- Doubles the nose of a racing drone's 2.5 mm main plate from below and shields the camera lens from upright poles.
- Datum: craft centre, x left, y aft, mm.
- Front posts: M2 x 8 screws at (±11.5, -53.5), through both plates, to enter at least 2.5.
- Circuit boards: M2 x 12 screws at (±10, -25) and (±10, 3). They pass 6.7 of other parts above this plate and may enter the standoffs by 3 at most.
- Screw heads, 3.8 across, hang under the main plate at (±16, -18); stay clear.
- The camera plate, 20 wide and 1.5 thick, stands on this plate at y = -49. The lens ends at y = -56.3.
- The main plate has cooling windows centred at y = -38 (14 x 9), -17.5 (12 x 14) and 1 (12 x 12).
- Load: 2.6 N lift from two motors at y = -47.5, shared with the main plate. Knocks: no figure.
- Sheet store without carbon; 3,000 a year.

Two screw lengths fix the thickness. The board screws need at least 12 - 6.7 - 3 = 2.3 mm here, and the post screws allow at most 3 mm. I take 2.5 mm phenolic laminate, routed flat.

The nose edge runs at y = -61 to -62, nearly 5 mm ahead of the lens, so an upright pole touches the plate before the lens. Behind it the plate narrows to about 13 mm each side of the centreline, because the screw heads at x = 16 begin at 14.1.

A 17 mm wide window opens the nose and still leaves a ledge of 1.5 mm under each end of the camera plate. One window matches the front cooling opening. A single one of 13 x 27 mm serves the other two, except for the last 4.5 mm of the rear one.

If this plate carried all the lift alone, the section at the rear screw holes would see 2.6 x 50 / 11.8 = 11 MPa.

CAD program (CadQuery, mm):

```python
"""Belly plate."""

import cadquery as cq

THICK = 2.5
FRONT_POST = (11.5, -53.5)
M2_CLEAR = 2.2
VENTS = [(-38, (14, 9)), (-17.5, (12, 14)), (1, (12, 12))]  # y and size of the cooling windows under the boards
BELLY_VENT = (-11, (13, 27))
NOSE_WINDOW, NOSE_WINDOW_Y = (17, 9.5), -50.75
WINDOW_R = 1.5
BELLY_NOSE = [(2.5, -61, 3), (5, -62, 3), (10.5, -62, 4), (15.5, -53, 5)]
BELLY_TAIL = [(15.5, -41, 5), (13.5, -35, 5), (13, 6.5, 3)]
STACK_Y, STACK_PITCH = -11, (20, 28)


def pair(x, y):
    return [(x, y), (-x, y)]


STACK_HOLES = pair(STACK_PITCH[0] / 2, -STACK_PITCH[1] / 2) + pair(STACK_PITCH[0] / 2, STACK_PITCH[1] / 2)
STACK = [(x, y + STACK_Y) for x, y in STACK_HOLES]


def rounded(corners):
    """A plate through corners (x, y, radius), anticlockwise."""
    body = cq.Workplane("XY").polyline([c[:2] for c in corners]).close().extrude(THICK)
    for x, y, r in corners:
        if r:
            body = body.edges("|Z").edges(cq.selectors.NearestToPointSelector((x, y, THICK / 2))).fillet(r)
    return body


def symmetric(half):
    """A plate from the corners of its +x half, nose first."""
    return rounded(half + [(-x, y, r) for x, y, r in reversed(half)])


plate = symmetric(BELLY_NOSE + BELLY_TAIL)
for y, size in [(NOSE_WINDOW_Y, NOSE_WINDOW), VENTS[0], BELLY_VENT]:
    window = cq.Workplane("XY").center(0, y).rect(*size).extrude(THICK).edges("|Z").fillet(WINDOW_R)
    plate = plate.cut(window)

result = (
    plate.faces(">Z")
    .workplane(origin=(0, 0, 0))
    .pushPoints(pair(*FRONT_POST) + STACK)
    .hole(M2_CLEAR)
)
```
